At the tip of a camera crane a short beam carries the plate from which the remote head hangs. Twenty a year.

Take the nose pivot as zero, x forward and z up. An aluminium end plate carries the beam at x = 95 mm; this plate is 92 mm wide and spans z = −57 to +46 mm. At x = 395 mm the beam carries the edge of the mount plate, which is 60 mm wide and lies between z = −38 and −13 mm.

Head, camera and mount weigh 45 kg and hang at x = 484 mm. A cable box is strapped on top of the beam, and a cable clip or strap needs an M8 thread in the side near the front. Every kilogram here costs about three more in counterweight, but the camera must not bounce.

Bending grows from the mount plate back to the end plate, so the beam's depth grows too: 29 mm at the tip and 84 mm at the root, over 300 mm. It is 60 mm wide to match the mount plate's edge. Its top is flush with that plate, and its bottom stands 4 mm lower, which leaves a ledge for the weld.

It is milled from 6061-T6 bar. Three pockets, 55, 42 and 25 mm deep, are cut from below and leave 6 mm side walls and ribs. They take out 1.4 kg of 2.7 kg. The top stays whole as a seat for the cable box.

The weakest section is at the front end of the last pocket. There, 440 N × 99 mm = 44 N m, and 44,000 / 2,660 = 17 MPa. That leaves plenty for jolts and keeps the beam stiff.

The M8 hole goes through the side wall near the tip.

The part in CadQuery (millimetres):

```python
"""Nose beam. Its origin, at the bottom of the root, lies at x = 95, z = -42 from the nose pivot."""

import cadquery as cq

NOSE_L, NOSE_W, NOSE_H, NOSE_TIP_H = 300, 60, 84, 29
NOSE_SCREW = (274, 17)
NOSE_POCKETS = [(55, 55), (150, 42), (245, 25)]  # place and depth

part = (
    cq.Workplane("XZ")
    .polyline([(0, 0), (NOSE_L, 0), (NOSE_L, NOSE_TIP_H), (0, NOSE_H)])
    .close()
    .extrude(NOSE_W / 2, both=True)
)
for x, depth in NOSE_POCKETS:
    pocket = (
        cq.Workplane("XY", origin=(x, 0, 0))
        .rect(89, NOSE_W - 12)
        .extrude(depth)
        .edges("|Z")
        .fillet(10)
    )
    part = part.cut(pocket)
part = part.cut(
    cq.Workplane("XZ", origin=(NOSE_SCREW[0], -NOSE_W / 2, NOSE_SCREW[1])).circle(8 / 2).extrude(-8)
)  # for a cable clip or a strap

result = part
```
